- Carries three rear bearings and one front bearing of a dial indicator's gear train, and the pillars of two smaller bearing plates behind it.
- Datum: dial centre on the spindle axis; x along the spindle, y up as seen from the dial, z towards the dial. Rear face at z = 3.2.
- Case bore: 28 mm.
- Jewels, 2.0 across, 0.6 thick: (0, 0), (-4.99, 1.06), (2.46, -6.77), (5.03, -3.35). The last is the front bearing, for an arbor behind the bridge.
- Three front pillars, shoulders at z = 4.2, with 2.47 spigots 0.9 long and M1.6 screws: (5.5, 9.5), (-7.8, -6), (11, -1).
- Rear pillars with 2.0 mm ends: (1, 10.5), (-6.3, 8), (4.6, -9.6), (9.2, -6.2). The last two take 75 N sideways, 5.9 mm behind the bridge.
- A 12.3 mm wheel turns about (2.46, -6.77), its rear face at z = 4.6.
- At assembly the bridge passes over a 3.24 mm pinion at (-1.42, 5.31).
- A 1.5 mm stop pin, reaching z = 4, moves between x = -12.05 and -13.25 at y = 0. It is already there when the bridge goes into the case, turned 20° about the dial centre, and is then turned home.
- 10,000 a year.

The faces at z = 3.2 and 4.2 fix a 1 mm sheet. I choose brass C260, stamped and then reamed. A 27.4 mm disc leaves 0.3 mm all round in the case.

The stop pin would hit a full disc, so the edge is cut flat at x = -10.3. That leaves 1.0 mm to the pin at its nearest once the bridge is home, and 0.27 mm while the bridge goes in turned 20°. The flat's corners are rounded to 2.5 mm for the punch.

Jewels and rear pillars share one 1.98 mm reamer, eight seats in all. The front pillars' spigots get 2.5 mm holes, so the bridge lifts off when the screws are out. A 3.6 mm hole lets the pinion through with 0.18 mm a side.

The two heavily loaded pillars need more than a press fit in 1 mm of sheet. Their holes are countersunk to 2.8 mm on the front so that they can be riveted. The heads must end flush, because the wheel runs only 0.4 mm above them.

The part in FreeCAD (millimetres):

```python
"""Bridge. Its rear face is at z = 0 here, which is z = 3.2 in the brief; x and y are the brief's."""

import math
import FreeCAD as App
import Part
from FreeCAD import Vector

PRESS = 0.02


def toward(radius, angle, origin=(0, 0)):
    return origin[0] + radius * math.cos(math.radians(angle)), origin[1] + radius * math.sin(math.radians(angle))


def bearing(start, end):
    return math.degrees(math.atan2(end[1] - start[1], end[0] - start[0]))


MODULE = 0.3
SHIFT = 0.5
RACK_LEAVES, LEAVES, FIRST_TEETH, COUNTER_TEETH, THIRD_TEETH, TAKE_UP_TEETH = 10, 8, 64, 29, 26, 40  # 94.25 turns of the long hand for 9.425 mm of rack
RACK_LINE = 1.7


def centres(teeth):
    return MODULE * (teeth + LEAVES) / 2


def meet(start, reach, end, back):
    """The point, left of the line from start to end, that lies reach from one and back from the other."""
    span = math.dist(start, end)
    return toward(reach, bearing(start, end) + math.degrees(math.acos((reach**2 + span**2 - back**2) / (2 * reach * span))), start)


CENTRE, COUNTER = (0, 0), toward(5.5, 105)
FIRST_Y = -(RACK_LINE + MODULE * (RACK_LEAVES / 2 + SHIFT))
FIRST = (COUNTER[0] + math.sqrt(centres(FIRST_TEETH) ** 2 - (COUNTER[1] - FIRST_Y) ** 2), FIRST_Y)
THIRD = meet(CENTRE, centres(THIRD_TEETH), COUNTER, centres(COUNTER_TEETH))
TAKE_UP = toward(centres(TAKE_UP_TEETH), 290)
SHEET = 1
CORNER = 2.5
BRIDGE_D, BRIDGE_FLAT = 27.4, -10.3  # the flat clears the stop pin
JEWEL_D = 2
PINION_HOLE = 3.6
JEWEL_SEAT = JEWEL_D - PRESS  # a jewelling reamer
PILLAR_SPIGOT_D = 2.5
RIVET_D = 2.8  # the long pillars are riveted flush into the bridge
BRIDGE_PILLARS, COUNTER_PILLARS, COCK_PILLARS = [(5.5, 9.5), (-7.8, -6), (11, -1)], [(1, 10.5), (-6.3, 8)], [(4.6, -9.6), (9.2, -6.2)]
BRIDGE_JEWELS = [FIRST, THIRD, CENTRE, TAKE_UP]

half_flat = math.sqrt((BRIDGE_D / 2) ** 2 - BRIDGE_FLAT**2)

lower, upper = Vector(BRIDGE_FLAT, -half_flat, 0), Vector(BRIDGE_FLAT, half_flat, 0)
outline = Part.Wire([
    Part.Arc(lower, Vector(BRIDGE_D / 2, 0, 0), upper).toShape(),
    Part.LineSegment(upper, lower).toShape(),
])
bridge = Part.Face(outline).extrude(Vector(0, 0, SHEET))
corners = [e for e in bridge.Edges if abs(e.tangentAt(e.FirstParameter).z) > 0.99]
bridge = bridge.makeFillet(CORNER, corners)

for points, diameter in [
    (BRIDGE_JEWELS + COUNTER_PILLARS, JEWEL_SEAT),
    (BRIDGE_PILLARS, PILLAR_SPIGOT_D),
    ([COUNTER], PINION_HOLE),
    (COCK_PILLARS, JEWEL_SEAT),
]:
    for x, y in points:
        bridge = bridge.cut(Part.makeCylinder(diameter / 2, SHEET + 2, Vector(x, y, -1)))

# 90 degree countersinks, open at the top face
for x, y in COCK_PILLARS:
    bridge = bridge.cut(Part.makeCone(0, RIVET_D / 2, RIVET_D / 2, Vector(x, y, SHEET - RIVET_D / 2)))

result = bridge
Part.show(result)
```
